- This body joins an arm to the main tube of a vacuum gripper, at right angles. Both must slide and turn when loosened.
- Datum: the tube's axis, y. Tube 40 ±0.1 mm.
- Arm: 25 ±0.1 mm, along x, its axis 34 mm below the tube's.
- A cap over the tube, 76 mm along x and 30 mm along y, has M10 screws at x = ±29.5; their tips end 18.5 mm below the tube's axis.
- A cap under the arm, 64 mm along y and 25 mm along x, has M10 screws at y = ±23; their tips end 11 mm above the arm's axis.
- Each cap's face stops 0.75 mm short of its bar's axis. Screws must load the bars, not the faces.
- Load: 151 Nm about the tube and 33 Nm about the arm, without slip.
- Room: the next clamp's axis is 72 mm away along the tube.
- 800 a year, indoors, oil mist.

Two half-round seats cross in one block. With radii of 20 and 12.5 mm, axes 34 mm apart leave 1.5 mm of metal where the bars pass, so the block is only 32.5 mm high. Both faces stop 0.75 mm short of their axis, which leaves 1.5 mm open to each cap.

The seats are bored, then open in 20° flanks, so that stock 0.1 mm oversize beds clear of the lips. Their ends are chamfered 0.8 mm.

Each screw hole runs on into the other bar's seat, but the screw tips stop 3 mm short of that bar. The tube screws engage almost 18 mm, the arm screws only 10 mm, about one diameter, which is why I take 7075-T6. In plan the block is eight-sided, 76 x 64 mm, and its shoulders slope in toward each cap, so little metal is left outside the load path. It is milled from bar, from the tube's side and then the arm's.

The model, in FreeCAD:

```python
"""Cross clamp. Origin on the tube's axis (y); the arm's seat runs along x below it."""

import math
import FreeCAD as App
import Part
from FreeCAD import Vector

M10 = (10, 1.5, 8.5)
EDGE = 0.5
TUBE_D = 40
CLAMP_GAP = 1.5  # stays open between cap and seat, so that the screws load the tube
SPLIT = CLAMP_GAP / 2
SEAT_FLARE, SEAT_EDGE = 20, 0.8  # the flanks' angle
TUBE_CAP_L = 76
TUBE_CAP_T = 30
TUBE_SCREW_AT = 29.5
ARM_CAP_L = 64
ARM_SCREW_AT = 23
CLAMP_FOOT_W, CLAMP_SHOULDER, CLAMP_CORNER = 31, 21, 1
ARM_BELOW = 34  # tube axis to arm axis
ARM_D = 25

X, Y, Z = Vector(1, 0, 0), Vector(0, 1, 0), Vector(0, 0, 1)


def polar(radius, angle):
    return radius * math.cos(math.radians(angle)), radius * math.sin(math.radians(angle))


def polygon_face(points):
    return Part.Face(Part.makePolygon(points + points[:1]))


def drilled(d, deep, place, direction, mouth=EDGE):
    """What a through hole takes away from its place on: chamfer and bore."""
    bore = Part.makeCylinder(d / 2, deep, place, direction)
    return bore.fuse(Part.makeCone(d / 2 + mouth, d / 2, mouth, place, direction))


def seat_outline(d, centre, across, up):
    """A clamp's seat above its axis: the round, and a flank down to each lip."""
    x, y = polar(d / 2, SEAT_FLARE)
    lip = d / 2 / math.cos(math.radians(SEAT_FLARE))
    right, crown, left, left_lip, right_lip = [
        centre + across * u + up * v for u, v in ((x, y), (0, d / 2), (-x, y), (-lip, 0), (lip, 0))
    ]
    return Part.Face(Part.Wire([
        Part.Arc(right, crown, left).toShape(),
        Part.LineSegment(left, left_lip).toShape(),
        Part.LineSegment(left_lip, right_lip).toShape(),
        Part.LineSegment(right_lip, right).toShape(),
    ]))


def seat_ends(piece, seat, axis):
    """The edges in which a seat along the axis runs out."""
    shell = seat.Shells[0]
    # the edges along the seat have their centres at mid-length
    return [e for e in piece.Edges if abs(e.CenterOfMass.dot(axis)) > 1
            and all(shell.distToShape(Part.Vertex(p))[0] < 1e-4 for p in e.discretize(5))]


def cross_clamp_outline(z):
    corners = [(TUBE_CAP_L / 2, TUBE_CAP_T / 2), (CLAMP_FOOT_W / 2, ARM_CAP_L / 2)]
    half = corners + [(-x, y) for x, y in corners[::-1]]
    outline = [Vector(x, y, z) for x, y in half + [(-x, -y) for x, y in half]]
    points = []
    for i, corner in enumerate(outline):
        for neighbour in (outline[i - 1], outline[(i + 1) % len(outline)]):
            side = neighbour - corner
            points.append(corner + side * (CLAMP_CORNER / side.Length))
    return polygon_face(points)


top, bottom = -SPLIT, SPLIT - ARM_BELOW
clamp = cross_clamp_outline(bottom).extrude(Z * (top - bottom))
for across, along, narrow, wide, face, other in (
    (Y, X, TUBE_CAP_T, ARM_CAP_L, top, bottom),
    (X, Y, CLAMP_FOOT_W, TUBE_CAP_L, bottom, top),
):
    side = [(narrow / 2, face), (wide / 2, -CLAMP_SHOULDER), (wide / 2, other)]
    profile = polygon_face([across * u + Z * z - along * TUBE_CAP_L
                            for u, z in side + [(-u, z) for u, z in side[::-1]]])
    clamp = clamp.common(profile.extrude(along * (2 * TUBE_CAP_L))).removeSplitter()

for d, centre, across, up, axis in (
    (TUBE_D, Vector(0, 0, 0), X, Z * -1, Y),
    (ARM_D, Vector(0, 0, -ARM_BELOW), Y, Z, X),
):
    outline = seat_outline(d, centre - axis * TUBE_CAP_L, across, up)
    seat = outline.extrude(axis * (2 * TUBE_CAP_L))
    clamp = clamp.cut(seat)
    clamp = clamp.makeChamfer(SEAT_EDGE, seat_ends(clamp, seat, axis))

for s in (-1, 1):
    clamp = clamp.cut(drilled(M10[0], ARM_BELOW, Vector(s * TUBE_SCREW_AT, 0, top), Z * -1))
    clamp = clamp.cut(drilled(M10[0], ARM_BELOW, Vector(0, s * ARM_SCREW_AT, bottom), Z))

result = clamp
Part.show(result)
```
